- Purpose: anchor the 0.8 mm braided cord that closes one or two fingers of a prosthetic hand, and take up its slack.
- It slides in a square bore, 6.6 mm wide and 29 deep, open in front. Datum: the bore's closed end.
- A 2.9 × 25 mm self-tapping screw comes through the 3 mm wall behind the bore and draws the part back. At first setting the part stands 10 mm off the wall; fully drawn, it touches it and must not stick out.
- Two runs of cord leave forward, one on each side. The cord must be able to slide round its anchorage or be hitched to it, and to follow into the bore.
- Load: up to 320 N forward, from a knock on a closed finger that shares its cord with another.
- Sweat and lukewarm water, up to 40 °C.
- Three per hand, 120 a year.

A 6 mm square bar, 29 mm long, slides with 0.3 mm a side, can't turn with its screw, and ends flush when fully drawn.

The rear has a 2.4 mm pilot, 22.6 mm deep. The screw reaches 22 mm past the wall, so it never bottoms. At first setting it holds 12 mm of thread.

Near the front is an eye 2.5 mm high, with a half-round post of 2 mm radius for the cord to bend round. Grooves 1 mm deep on both sides carry the 0.8 mm cord into the bore without pinching it.

The weak section is at the eye, where two bridges of 6 × 1.75 mm remain: 320 / 21 = 15 MPa. I print the pin solid in PLA, lying with the eye upright, so that this pull runs along the layers and doesn't part them.

CAD program (build123d, mm):

```python
"""Tensioner pin."""

from build123d import *

LEAD_IN = 0.4
SLIDER = 6
SLIDER_L = 29
EYE, EYE_AT, EYE_GROOVE = 2.5, 4.2, 1
PILOT = 2.4
PILOT_L = 22.6

with BuildPart() as pin:
    Box(SLIDER_L, SLIDER, SLIDER, align=(Align.MIN, Align.CENTER, Align.CENTER))
    chamfer(pin.edges(), LEAD_IN)
    # the eye, in which the cord slides round a half-round post, and a groove on each side in which it follows the pin into the bore
    post = SLIDER / 2 - EYE_GROOVE
    with BuildSketch(Plane((SLIDER_L - EYE_AT + EYE / 2 + post, 0, 0))):
        Rectangle(EYE + post, SLIDER, align=(Align.MAX, Align.CENTER))
        Circle(post, mode=Mode.SUBTRACT)
    extrude(amount=EYE / 2, both=True, mode=Mode.SUBTRACT)
    with BuildSketch(Plane.XZ.offset(SLIDER / 2 - EYE_GROOVE), Plane.XZ.offset(-SLIDER / 2)):
        with Locations((SLIDER_L, 0)):
            Rectangle(2 * EYE_AT, EYE)
    extrude(amount=EYE_GROOVE, mode=Mode.SUBTRACT)
    with BuildSketch(Plane.YZ):
        Circle(PILOT / 2)
    extrude(amount=PILOT_L, mode=Mode.SUBTRACT)

result = pin.part
```
